A drone's satellite receiver and compass sit on a short mast that is taken off for transport. Design the collar, fast on the mast's tube, by which the mast is clamped and finds its heading again.

Datum: the flat top of the fixed foot, z up. The carbon tube is 8 mm outside and runs on 16 mm down into the foot. The foot's bore is 8.1 mm. Its top is 10 mm across, with a mouth of 8.7 mm, and has one notch toward +x, 3.06 mm wide and 2.3 mm deep. A hand-tightened union nut comes down over your piece: its recess is 10.2 mm in bore, and its shoulder, with an 8.2 mm hole, presses from above. The recess will be cut to your length, up to 10 mm.

The compass must return to within 1° of its heading. The mast carries about 60 g, outdoors. We build 500 a year.

Two jobs meet here: a face for the nut to press on, and a key for the heading.

The ring is 10 mm outside, so it enters the nut's 10.2 mm recess, and 8.1 mm inside, which leaves a thin glue gap round the tube. It is 7 mm long, which gives 176 mm² of bond (π x 8 x 7) for a mast of 60 g. The nut presses on its upper end, and its lower end sits flat on the foot.

One tooth, 3 mm wide and 2 mm long, reaches down into the notch. Tooth and notch have 0.03 mm of play on each side, and the tube has 0.05 mm in the foot's bore. A twist takes up both: 0.08 mm at the tooth's corner, 4.77 mm from the axis, lets the compass turn by 0.96° either way, or 1.9° in all. Left to chance, two fittings could differ by more than the 1° allowed. So turn the mast clockwise until the tooth stops, hold it there while the nut is tightened, and set the compass's heading in that position. The tooth ends 0.3 mm short of the notch's floor, so that the ring seats and not the tooth.

It is turned from 6061 bar, and a mill then clears the end all round except for the tooth. Anodising protects it outdoors.

CAD program (CadQuery, mm):

```python
"""Mast ferrule. Bonded on the tube; its tooth drops in the foot's notch, so that the compass points ahead.
z = 0 is the tube's lower end, 16 below the foot's top."""

import cadquery as cq

MAST_THREAD = 11
MAST_JOINT_Z = 16
MAST_KEY = (3, 2)
FERRULE_OUTSIDE, FERRULE_INSIDE = 10, 8.1
FERRULE_TOP = 23

wide, long = MAST_KEY
bottom = MAST_JOINT_Z - long

tooth = cq.Workplane("XY", origin=(0, 0, bottom)).box(MAST_THREAD, wide, long, centered=(False, True, False))
around_tooth = cq.Workplane("XY", origin=(0, 0, bottom)).circle(MAST_THREAD / 2).extrude(long).cut(tooth)

ferrule = (
    cq.Workplane("XY", origin=(0, 0, bottom))
    .circle(FERRULE_OUTSIDE / 2)
    .circle(FERRULE_INSIDE / 2)
    .extrude(FERRULE_TOP - bottom)
    .cut(around_tooth)
)

result = ferrule
```
